Five of these hold a patient's digits against the driven strips on the back of a therapy glove, one on each first phalanx. The strip is 3 mm cloth, at least 21 mm wide, and your part sits on its underside. Digits measure 52 to 79 mm round. Patients often can't straighten them, so the digit has to be laid in from the palm side and not threaded through. The shortest phalanx is 32 mm between joints, and both joints must fold. When the glove opens a hand, the strip lifts the digit with up to 7 N here. It touches skin for half an hour at a time. Plan for 15,000 a year.

Laying a digit in from below rules out a closed ring, so the loop is two tails that lap under the digit. I choose soft tape with hooks on one face and loops on the other: the tails grip each other at any girth and need no buckle against the skin. The loops face the digit and the hooks face away from it, so no hooks lie on the skin that the tape holds. But they lie bare toward the next finger and can scrape it, and in a fist they can catch on the loop-faced stall that holds the fingertip. So the tape must change before production: loops on both faces, and hooks only on a tab 10 mm long, sewn inside the end of the outer tail. The tails always lap by 10 mm or more, so the closed tab lies on the other tail and never on skin.

The tape is 1 mm thick and 12 mm wide, which leaves about 10 mm to each joint on the shortest phalanx. Across the strip it lies flat for sewing and spans 21 mm. The tails measure about 95 mm together. On the thinnest digit they lap by some 37 mm; at 79 mm round, 10 mm of lap remain. That is 120 mm² of hooks. The digit hangs by both sides of the loop, so the lap carries half of the 7 N, and 3.5 N load the hooks with 0.03 N/mm² in shear.

Tape this narrow comes on a roll and is cut to length cold, on a strip cutter. A laser would melt the ends hard, and the inner one lies on the skin.

CAD program (build123d, mm):

```python
"""Finger loop."""

import functools
from build123d import *

LOW = (Align.CENTER, Align.CENTER, Align.MIN)
CLOTH = 3  # neoprene; panel and strips are laminated on a core of woven polyester, which doesn't stretch
LOOP_W, LOOP_ACROSS, LOOP_DEEP, LOOP_T, LOOP_PILE = 12, 21, 16, 1, 0.1  # its ends lap by 37; with a lap of 10 it is 79 round


def pivot(x, z, angle):
    """A turn about the line along y through x, z; a positive angle takes +x down."""
    return Pos(x, 0, z) * Rot(0, angle, 0) * Pos(-x, 0, -z)


def rolled(frame, span, radius, thick, angle):
    """A band over span in y that starts at the frame's x = 0 with its inner face on z = 0, and curls down."""
    with BuildPart(mode=Mode.PRIVATE) as band:
        with BuildSketch(Plane.YZ):
            with Locations((sum(span) / 2, thick / 2)):
                Rectangle(span[1] - span[0], thick)
        revolve(axis=Axis((0, 0, -radius), (0, 1, 0)), revolution_arc=angle)
    return frame * band.part


@functools.cache
def make_loop():
    """Soft tape with hooks on one face and loops on the other, sewn across the strip. The finger is laid in and the two ends are lapped round it, for girths of 52 to 79"""
    span, outer = (-LOOP_W / 2, LOOP_W / 2), LOOP_ACROSS / 2 - LOOP_T
    side = LOOP_DEEP - LOOP_ACROSS / 2 - 2 * LOOP_T
    with BuildPart() as loop:
        for radius, turn, end in ((outer, 0, side + LOOP_T), (outer - LOOP_T - LOOP_PILE, 180, side)):
            add(strap_run(Pos(0, 0, -LOOP_T) * Rot(0, 0, 90 + turn), span, (radius - LOOP_T, LOOP_T, 90), (side, radius, 180), (end, 0, 0), thick=LOOP_T))
    return loop.part


def strap_run(frame, span, *steps, thick=CLOTH):
    """Cloth along the frame's x; each step is a straight length, then a bend's radius and angle."""
    with BuildPart(mode=Mode.PRIVATE) as run:
        for straight, radius, angle in steps:
            with Locations(frame * Pos(straight / 2, sum(span) / 2, 0)):
                Box(straight, span[1] - span[0], thick, align=LOW)
            frame = frame * Pos(straight, 0, 0)
            if angle:
                add(rolled(frame, span, radius, thick, angle))
                frame = frame * pivot(0, -radius, angle)
    return run.part


result = make_loop()
```
